Top plate of a palletizing gripper's steel frame, through which the whole gripper hangs.

On its upper face lies an adapter, 236 mm across and 14 mm thick. Six M10 × 25 screws come down through it on a 200 mm circle, starting at 0°. Three 10 mm dowels on the same circle, at 90°, 210° and 330°, stand out of the adapter by 11 mm. Under the plate runs a steel box tube, 80 mm wide with 5 mm corner radii, centred on the plate and lying along 0°. Plate and tube are never parted again.

Through the joint go 2.2 kN of weight, 670 N m of twist and 370 N m of tilt, at every cycle. Nothing may stand above the upper face. The frame is painted and works in a damp, dusty hall. Quantity: 100 a year.

A permanent joint to a steel tube asks for a weldable plate, so this is S235, laser cut to the adapter's 236 mm.

Thickness comes from the screws. They reach 11 mm past the adapter, and a 12 mm plate uses all of that, 1.1 times the screw's diameter, without a screw's end standing out below. The same 12 mm covers the dowels.

Welding only along the tube's two outer edges would leave the plate's middle loose. A window, 150 × 56 mm with 12 mm corners, lets the welder run a second seam inside, onto the tube's top. It leaves 12 mm of plate over the tube at each side, and it stays well within the 200 mm circle, so the threads keep their full metal around them.

CAD program (CadQuery, mm):

```python
"""Frame disc."""

import math
import cadquery as cq


def polar(r, angle, about=(0, 0)):
    return (about[0] + r * math.cos(math.radians(angle)), about[1] + r * math.sin(math.radians(angle)))


def bolt_circle(d, count, first=0, about=(0, 0)):
    return [polar(d / 2, first + 360 * k / count, about) for k in range(count)]


ADAPTER_D = 236
ADAPTER_HOLES = bolt_circle(200, 6)
ADAPTER_DOWELS = bolt_circle(200, 3, 90)
DISC_T = 12

plate = (
    cq.Workplane("XY")
    .circle(ADAPTER_D / 2)
    .pushPoints(ADAPTER_HOLES + ADAPTER_DOWELS)
    .circle(10 / 2)
    .extrude(DISC_T)
)

# a window to weld through
window = cq.Workplane("XY").rect(150, 56).extrude(DISC_T).edges("|Z").fillet(12)

result = plate.cut(window)
```
